A piston's rod end drives two flat links through one pivot, and this part is that pivot. Measured from the rod end's face, the first link lies from 0.2 to 1.7 mm and the second from 1.9 to 3.4 mm; both have 5 mm holes and must turn freely. The rod end is 4.5 mm thick with an M3 thread through it, and a 2.4 mm thick M3 nut locks on its other side. The piston pushes with 39 N, of which up to 4 N goes to the outer link, four times a second, with only light grease. No more than 1.5 mm is free beyond the outer link. One is fitted per feeder, 3,000 a year.

Two links oscillating on one pin, millions of times and nearly dry, call for a hard, smooth journal. I turn a shoulder screw from 16MnCr5 and case-harden its head and shoulder. The thread and the relief are masked against the carbon, because a case would go right through so fine a thread and leave it brittle. I grind the shoulder to 4.94, and 5 µm of nickel brings it to 4.95. The shoulder is 3.5 long, so the links stay free when the screw is tight.

The thread is 7.5 long: 4.5 through the rod end, 2.4 through the nut and a little over. Its weakest section is the 2.3 mm relief under the shoulder. At its inner end, 1.2 below the rod end's face and without help from the tightened shoulder, bending is 35 x 2.15 + 4 x 3.85 = 91 N mm, or about 76 MPa.

The head is 8 across, to hold the outer link round its 5 mm hole, and only 1 high, which keeps it inside the free 1.5 mm. A slot 0.5 deep takes the screwdriver.

The model, in build123d:

```python
"""Rod screw."""

from build123d import *

T = 1.5  # levers and links
RUN = 0.05
JOURNAL_D = 5
PITCH = {2: 0.4, 2.5: 0.45, 3: 0.5, 4: 0.7}
TONGUE_T = 4.5
CUT = Mode.SUBTRACT


def spindle(z, *steps, bore=0):
    """A round piece from z upward; each step is (diameter, length), or (diameter, length, diameter at its end) for a cone."""
    points = [(bore / 2, z)]
    for d, length, *end in steps:
        points += [(d / 2, z), ((end or [d])[0] / 2, z + length)]
        z += length
    with BuildPart() as piece:
        with BuildSketch(Plane.XZ):
            Polygon(*dict.fromkeys(points), (bore / 2, z), align=None)
        revolve(axis=Axis.Z)
    return piece.part


def thread(d, length):
    core = d - 1.4 * PITCH[d]
    return (core, (d - core) / 2, d), (d, length - 1.2 - (d - core) / 2), (core, 1.2)


def head(d, height, edge=0.3):
    return (d, height - edge), (d, edge, d - 2 * edge)


m = 3
length = TONGUE_T + 3
d = JOURNAL_D
shoulder = 2 * T + 0.5
head_d = 8
head_h = 1

with BuildPart() as screw:
    add(spindle(-length, *thread(m, length), (d - RUN, shoulder), *head(head_d, head_h)))
    with Locations((0, 0, shoulder + head_h)):
        Box(head_d + 1, 1, head_h, mode=CUT)

result = screw.part
```
